First gear of a steering servo's train, driven by a small brushed motor at up to 25,000 rpm in either direction.

- Shaft: plain, 1.0 mm in diameter, ending 2.5 mm above the motor's face. The pinion must never slip on it.
- Below: the motor's fixed nose reaches 0.8 mm above the face.
- Above: another wheel passes at 3.8 mm.
- Mating wheel: 48 teeth, module 0.2, 20°, profile shift −0.4, tip diameter 9.88 mm, teeth thinned by 0.04 mm. Its axis is 5.8 mm away, and its teeth lie from 1.2 to 2.0 mm above the motor's face.
- Reduction: 4.8:1.
- The maker's hobs start at module 0.3.
- Torque: 1.55 mN m at stall, about 0.4 steady.
- Greased, −10 to 50 °C.
- Quantity: 100,000 a year.

A 4.8:1 reduction against 48 teeth gives 10 teeth. With so few, the profile is shifted by +0.4 to balance the wheel's −0.4. The wheel's teeth are long, so the root is cut 1.35 modules deep to clear them. That makes it 1.62 mm across and leaves a rim only 0.32 mm thick round the shaft.

There is no room for a key or screw, so the pinion is pressed on with 0.015 mm of interference. That stretches the bore by up to 1.5 %, past yield. The 42CrMo4 therefore stays soft, so that the rim gives and does not crack. The load is low: 1.55 N at stall over 0.8 × 0.2 mm is 10 MPa, or 30 at the root. Flank wear is to be tested.

Our hobs do not go below module 0.3, so it is metal injection moulded, then reamed to H6. At 1.5 mm wide it overlaps the wheel on both sides and sits flush with the shaft's tip.

The part in build123d (millimetres):

```python
"""Motor pinion. z = 0 is its underside, 1.0 mm above the motor's face; +Z points to the shaft's tip."""

from collections import namedtuple
from math import acos, cos, pi, radians, sin, tan
from build123d import *

Gear = namedtuple("Gear", "module teeth shift backlash width addendum dedendum", defaults=(1, 1.25))
PRESSURE_ANGLE = 20
SHIFT = 0.4
DEEP = 1.35
MOTOR_PINION = Gear(0.2, 10, SHIFT, 0, 1.5, dedendum=DEEP)
PINION_PRESS = 0.015
BORE_LEAD = 0.08
MOTOR_SHAFT_D = 1


def pitch_d(gear):
    return gear.module * gear.teeth


def tip_d(gear):
    return gear.module * (gear.teeth + 2 * (gear.shift + gear.addendum))


def root_d(gear):
    return gear.module * (gear.teeth + 2 * (gear.shift - gear.dedendum))


def polar(r, angle):
    return r * cos(angle), r * sin(angle)


def tooth_outline(gear):
    """An involute spur gear in plan, with a tooth on +X."""
    pressure = radians(PRESSURE_ANGLE)
    base, root, tip = pitch_d(gear) / 2 * cos(pressure), root_d(gear) / 2, tip_d(gear) / 2
    thickness = gear.module * (pi / 2 + 2 * gear.shift * tan(pressure)) - gear.backlash
    start, step = max(base, root), 2 * pi / gear.teeth

    def flank(r, tooth, side):
        roll = acos(min(base / r, 1))
        return polar(r, tooth * step + side * (thickness / pitch_d(gear) + tan(pressure) - pressure - tan(roll) + roll))

    edges = []
    for n in range(gear.teeth):
        for side in (-1, 1):
            edges.append(Edge.make_three_point_arc(*[flank(r, n, side) for r in (start, 0.6 * start + 0.4 * tip, tip)]))
            if root < base:
                edges.append(Edge.make_line(flank(root, n, side), flank(base, n, side)))
        edges.append(Edge.make_three_point_arc(flank(tip, n, -1), polar(tip, n * step), flank(tip, n, 1)))
        edges.append(Edge.make_three_point_arc(flank(root, n, 1), polar(root, (n + 0.5) * step), flank(root, n + 1, -1)))
    return Face(Wire(edges))


def spur(gear):
    outline = tooth_outline(gear)
    with BuildPart() as teeth:
        extrude(outline, amount=gear.width, dir=(0, 0, 1))
    return teeth.part


blank = spur(MOTOR_PINION)
bore_d = MOTOR_SHAFT_D - PINION_PRESS

with BuildPart() as gear:
    add(blank)
    with Locations(Rotation(180, 0, 0)):
        CounterSinkHole(bore_d / 2, bore_d / 2 + BORE_LEAD, counter_sink_angle=90)

result = gear.part
```
